- The shaft holds a central gear wheel and two sliding pinions in the steering stage of a tracked tiller. The wheel drives the pinions directly through dogs.
- Measure everything from the shaft's middle; both sides are alike.
- The wheel has a 36.00 mm bore and a hub reaching 22 mm each way. It must not shift on the shaft.
- Each pinion has a 36.00 mm bore that begins at 15.5 mm. It slides 11 mm outward and turns on the shaft when released.
- Spring seats, 3 mm thick with a 30.3 mm bore, lie from 128 to 131 mm.
- Ball bearings 6206 (30 mm bore) lie from 131 to 147 mm.
- A pinion presses sideways with up to 6.8 kN, centred at 50 mm, while the wheel is pushed with 2.1 kN at the middle. The tracks share the machine's weight, so only one pinion is fully loaded at a time.
- Oil bath.
- 300 a year.

Torque goes from wheel to pinion through the dogs, so this shaft mainly resists bending. The moment is greatest at the loaded pinion: 6.8 x 89 x 189 / 278 + 2.1 x 89 / 2 = 505 N m at most. On 35.94 mm that makes 111 N/mm², reversing with every turn. Quenched and tempered 42CrMo4 carries that; the shaft is turned and then ground.

Two close diameters do the rest. The middle 30 mm is 36.04 mm, a press fit for the wheel. Outside it the shaft is 35.94 mm, so the wheel slides freely up to its seat and the pinions run with 0.06 mm of play. The press fit stops at 15 mm, just before the pinions' bores begin.

At 128 mm the shaft steps down to 30 mm, which gives the spring seats and bearings a shoulder. No keys or grooves weaken it, and it can go in either way round.

The part in build123d (millimetres):

```python
"""Steering shaft."""

import math
from build123d import *

BEARINGS = {6202: (15, 35, 11), 6204: (20, 47, 14), 6205: (25, 52, 15), 6206: (30, 62, 16), 6207: (35, 72, 17), 6208: (40, 80, 18), 30209: (45, 85, 20.75), "NJ205": (25, 52, 15)}
RUN = 0.06
SEAT = 0.01
TIGHT = 0.04
EDGE = 0.5
SHOULDER_X = 131
DOG_H = 7
DOG_X = 22
SPRING_SEAT_T = 3
STEER_D = 36


def facing_up(edges):
    face = Face(Wire(edges))
    return face if face.normal_at().Z > 0 else -face


def outline(points):
    return facing_up([Edge.make_line(a, b) for a, b in zip(points, points[1:] + points[:1])])


def turned(start, outside, inside=(), edge=EDGE):
    """Half section on XZ from steps (diameter, end) or cones (diameter, end, last diameter); square outer corners get a lead-in chamfer."""
    def run(steps):
        ends = [start] + [step[1] for step in steps]
        return [point for z, step in zip(ends, steps) for point in ((step[0] / 2, z), (step[2 if len(step) > 2 else 0] / 2, step[1]))]
    loop = run(outside) + run(inside or [(0, outside[-1][1])])[::-1]
    loop = [Vector(p) for p, q in zip(loop, loop[1:] + loop[:1]) if math.dist(p, q) > 1e-6]
    points = []
    for before, corner, after in zip(loop[-1:] + loop, loop, loop[1:] + loop[:1]):
        come, go = corner - before, after - corner
        shortest = min(come.length, go.length)
        if corner.X > 0 and shortest >= 1 and come.normalized().cross(go.normalized()).Z > 0.99:
            points += [corner - come.normalized() * min(edge, 0.3 * shortest), corner + go.normalized() * min(edge, 0.3 * shortest)]
        else:
            points.append(corner)
    return Plane.XZ * outline(points)


STEER_END = SHOULDER_X + BEARINGS[6206][2]

end = SHOULDER_X - SPRING_SEAT_T
with BuildPart() as part:
    revolve(turned(1 - STEER_END, [(30 + SEAT, -end), (STEER_D - RUN, DOG_H - DOG_X), (STEER_D + TIGHT, DOG_X - DOG_H), (STEER_D - RUN, end), (30 + SEAT, STEER_END - 1)]), Axis.Z)

result = part.part
```
